Five places in one aircraft need the same small retainer, held by a countersunk M4 screw in the end of a shaft.

- In four motors it clamps the inner ring of a 6801 bearing: bore 12, ring outside about 14.8. The shaft's end lies 0.3 mm inside the ring's face. The retainer must not touch the bearing's shield, and turns in a 21 mm bore with 4.5 mm of depth.
- In a hand-turned lock it sits on the end of an 8 mm spigot and holds a wave washer of 8.4 x 14 mm.
- The largest load is 98 N of thrust along the shaft, at 2,940 rpm.
- The screw head may not stand out.
- Required: 500 pieces yearly, for outdoor use.

One plain disc can serve both jobs if its diameter suits the tighter one. At 14.8 mm it covers the bearing's inner ring and stays off the shield, and it still overlaps the 14 mm washer in the lock.

Its face is flat. On the motor it therefore rests on the ring and bridges the 0.3 mm to the shaft's end, so the screw really clamps the ring.

The thickness comes from the screw. A countersunk M4 head is about 2.5 mm deep, so 2.6 mm lets it sink flush. That leaves nearly 2 mm of the motor bore's depth free. The hole is 4.5 mm with an 8.96 mm countersink, which also centres the disc.

I turn it from 6061-T6 bar and part it off, as there are no features off the axis. Anodising protects it outdoors.

The model, in FreeCAD:

```python
"""End cap."""

import FreeCAD as App
import Part
from FreeCAD import Vector

CLEAR = {2.5: 2.9, 3: 3.4, 4: 4.5}
SINK = {3: 6.72, 4: 8.96}  # ISO 10642 heads
INNER_RING_D = 14.8
CAP_H = 2.6
DOWN = Vector(0, 0, -1)


def drill(d, depth, at, way=DOWN):
    return Part.makeCylinder(d / 2, depth, at, way)


def countersink(d, at, way=DOWN):
    return Part.makeCone(d / 2, 0, d / 2, at, way)


# on each motor's shaft and on the lock's spigot
cap = Part.makeCylinder(INNER_RING_D / 2, CAP_H)
cap = cap.cut(drill(CLEAR[4], CAP_H, Vector(0, 0, CAP_H)))
cap = cap.cut(countersink(SINK[4], Vector(0, 0, CAP_H)))

result = cap
Part.show(result)
```
